The red cap of a mower's stop button is the part that a hand hits. It is fixed to a slider that sinks 3.5 mm against springs of 4 to 8 N.

- Datum: the slider's top face, at its middle. The slider is 2 thick and has four through holes of 2.9 at (±8, ±19), for glue.
- Spring towers on the slider, 9.4 across, rise to z = 4.5 at (0, ±17).
- Four fixed screw heads with 9 mm washers, at (±8.5, ±30), reach z = 3.2. They do not sink with the slider.
- The panel's top lies at z = 3.5. Its opening has corners at (18.4, ±35.4), (4.8, ±47.4), (-7.8, ±47.4) and (-18.4, ±40.5), with a fixed ledge inside at z = -1.
- It must be found and pressed anywhere by thumb or palm, and keep its colour in the sun.
- 50,000 a year.

ASA coloured right through keeps its red outdoors without paint. The cap is a moulded shell, cored from below, with 2 mm sides.

It fills the opening with 0.9 to spare all round: 35 x 93, big enough for a palm. At rest it stands 7 above the panel, and 3.5 when pressed. Its rim then stops 1 above the ledge.

The roof's underside is at z = 8. It sinks to 4.5 and so clears the fixed screw heads by 1.3. The roof is 2.5 thick, and 1.4 at the deep end of a ramped dish that guides the thumb.

Four posts stand on the slider and end in pins of 2.5. The 2.9 holes leave 0.4 for the scatter of two mouldings, and the glue fills it.

The part in OpenSCAD (millimetres):

```openscad
// Stop cap, drawn in the mower's place: the brief's datum lies at (STOP_X, 0, STOP_SEAT).

$fn = 96;

THIN = 2.5;  // small mouldings
DRAFT = 1;
PANEL_Z = 255.5;
STOP_X = -123.5;
STOP_TOP = 262.5;
STOP = [[-106, 35], [-119, 46.5], [-131, 46.5], [-141, 40]];
STOP_DISH = [[-112, 26], [-139, 35.5]];
STOP_DISH_DEEP = 1.2;
STOP_ROUND = 3;  // corner radius of both outlines
STOP_SEAT = 252;
STOP_PLATE = 2;
STOP_PIN = 2.5;
EPS = 0.01;
SKIN = 0.001;  // thickness of the slices that a hull joins

// An outline that is the same to both sides of the x axis.
function both(half) = concat(half, [for (k = [len(half) - 1 : -1 : 0]) [half[k][0], -half[k][1]]]);

// A rounded outline through corners, moved inward by inset.
module outline(corners, inset = 0) {
    radius = max(STOP_ROUND - inset, 0.3);
    offset(r = radius) offset(delta = -inset - radius) polygon(corners);
}

// A convex solid through one outline at levels [z, inset], from the bottom up.
module stack(corners, levels) {
    top = levels[len(levels) - 1][0];
    hull()
        for (level = levels)
            translate([0, 0, min(level[0], top - SKIN)])
                linear_extrude(height = SKIN) outline(corners, level[1]);
}

// A boss that is d across at its free end.
module boss(d, tip, root) {
    high = root - tip;
    translate([0, 0, tip])
        cylinder(h = high, r1 = d / 2, r2 = d / 2 + high * tan(0.6));
}

// A trapezoid ramp for the thumb, which runs out at the front edge.
module stop_dish() {
    rear = STOP_DISH[0][0];
    front = STOP_DISH[1][0];
    intersection() {
        stack(both(STOP_DISH), [
            [STOP_TOP - STOP_DISH_DEEP, 2.2],
            [STOP_TOP, 0],
            [STOP_TOP + EPS, 0]
        ]);
        rotate([90, 0, 0])
            linear_extrude(height = 100, center = true)
                polygon([
                    [front + 1, STOP_TOP],
                    [rear, STOP_TOP - STOP_DISH_DEEP],
                    [rear, STOP_TOP + 1],
                    [front + 1, STOP_TOP + 1]
                ]);
    }
}

module stop_pins() {
    for (a = [-1, 1], b = [-1, 1])
        translate([STOP_X + a * 8, b * 19, 0]) children();
}

module shell() {
    roof = STOP_TOP - THIN;
    difference() {
        stack(both(STOP), [[PANEL_Z, 0], [STOP_TOP - 1.2, 0.2], [STOP_TOP, 1.4]]);
        stop_dish();
        stack(both(STOP), [
            [PANEL_Z - EPS, 2],
            [PANEL_Z, 2],
            [roof, 2 + (roof - PANEL_Z) * tan(DRAFT)]
        ]);
    }
}

union() {
    shell();
    stop_pins() {
        union() {
            boss(3.8, STOP_SEAT, STOP_TOP - 2);
            translate([0, 0, STOP_SEAT - STOP_PLATE])
                cylinder(h = STOP_PLATE + EPS, d = STOP_PIN);
        }
    }
}
```
